- The load-bearing core of a reception robot's fixed arm, the one on the left as seen from the front. It holds one side of a tray.
- Datum: the centre of its inboard end, which butts on a 15.9 mm square steel lug and is welded to it.
- From there it leaves the torso through a 24 mm hole on its axis, in a wall 31 to 34 mm out.
- The upper arm's line is 57 mm out and runs down to an elbow 157 mm below the datum.
- The hand's centre is 21 mm out, 150 mm forwards and 286 mm down. The tube must end inside the hand, a 64 mm ball.
- A hollow arm shell encloses this line, with room to round its corners. It is bonded to the tube in 16.3 mm bores: in a saddle 80 to 90 mm below the datum, in another 60 to 70 mm short of the hand's centre, and at its wrist end.
- Load: 30 N down, 165 mm ahead of the upper arm. The tray may sag by 1 mm.
- Indoors, hidden. 50 a year.

One bent tube follows the whole line without a joint that could work loose. It is mild steel, 15.875 mm with a 1.5 mm wall, which matches the square lug for a butt weld and fits the arm's bores with 0.2 mm all round for adhesive.

The load makes 30 x 165 = 4,950 N mm in the upper arm. With a section modulus of 223 mm3 the stress is 22 MPa. Stiffness matters more: bending of the upper arm, twist at the shoulder and bending of the forearm add up to about 0.6 mm at the tray.

There are two bends, 90 degrees at the shoulder and 50 at the elbow, both with a 32 mm centreline radius, so one die makes both. The shoulder bend starts 25 mm out. Where the tube passes the torso's wall it has dropped by only about 1 mm, which the 24 mm hole allows.

It stops 10 mm short of the hand's centre, deep enough for a long bond. It is zinc plated after welding.

The model, in OpenSCAD:

```openscad
/*
Left arm tube, drawn as the right one and mirrored.

It lies where it sits in the robot: the front is -Y, up is +Z and outwards is -X. The brief's datum is at (-146, -17.6, 885).
*/

$fn = 96;

HAND = [167, -168, 599];
SHOULDER_Z = 885;
ELBOW_Z = 728;
ARM_X = 203; // tube inside the arm
ARM_TUBE = 15.875;
ARM_TUBE_WALL = 1.5;
ARM_BEND = 32;
ARM_ROOT = 146;
ARM_SHORT = 10;
TUBE = 19.05;
SPINE_Y = -16;
ARM_Y = SPINE_Y - TUBE / 2 + ARM_TUBE / 2;
RIGHT = [1, 0, 0];
DOWN = [0, 0, -1];
SHOULDER = [ARM_X, ARM_Y, SHOULDER_Z];
ELBOW = [ARM_X, ARM_Y, ELBOW_Z];
FOREARM = unit(HAND - ELBOW);
ARM_PATH = [[ARM_ROOT, ARM_Y, SHOULDER_Z], SHOULDER, ELBOW, HAND - FOREARM * ARM_SHORT];

function unit(v) = v / norm(v);

// Vector v turned by an angle about the unit axis k
function turn(v, k, angle) =
    v * cos(angle) + cross(k, v) * sin(angle) + k * (k * v) * (1 - cos(angle));

// Section carried round a corner, from direction a to direction b
function turn_section(section, a, b) =
    [for (v = section) turn(v, unit(cross(a, b)), acos(a * b))];

// Rings of points along the bend at a corner
function bend(section, corner, a, b) =
    let (
        k = unit(cross(a, b)),
        angle = acos(a * b),
        inward = cross(k, a) * ARM_BEND,
        centre = corner - a * ARM_BEND * tan(angle / 2) + inward,
        steps = ceil($fn * angle / 360)
    )
    [for (j = [0 : steps])
        [for (v = section) centre + turn(v - inward, k, angle * j / steps)]];

// Rings of points along the whole arm, at radius r from its path
function arm_rings(r) =
    let (
        root = [for (i = [0 : $fn - 1]) r * [0, cos(360 * i / $fn), sin(360 * i / $fn)]],
        upper = turn_section(root, RIGHT, DOWN),
        fore = turn_section(upper, DOWN, FOREARM)
    )
    concat(
        [[for (v = root) ARM_PATH[0] + v]],
        bend(root, ARM_PATH[1], RIGHT, DOWN),
        bend(upper, ARM_PATH[2], DOWN, FOREARM),
        [[for (v = fore) ARM_PATH[3] + v]]
    );

// Carries the tray's load to the frame
module right_arm_tube() {
    outer = arm_rings(ARM_TUBE / 2);
    inner = arm_rings(ARM_TUBE / 2 - ARM_TUBE_WALL);
    // out along the outside, back along the bore
    rings = concat(outer, [for (j = [len(inner) - 1 : -1 : 0]) inner[j]]);
    count = len(rings);

    polyhedron(
        points = [for (ring = rings) each ring],
        faces = [
            for (j = [0 : count - 1], i = [0 : $fn - 1])
                let (
                    this = j * $fn,
                    next = ((j + 1) % count) * $fn,
                    i2 = (i + 1) % $fn
                )
                [this + i, next + i, next + i2, this + i2]
        ],
        convexity = 6
    );
}

mirror([1, 0, 0])
    right_arm_tube();
```
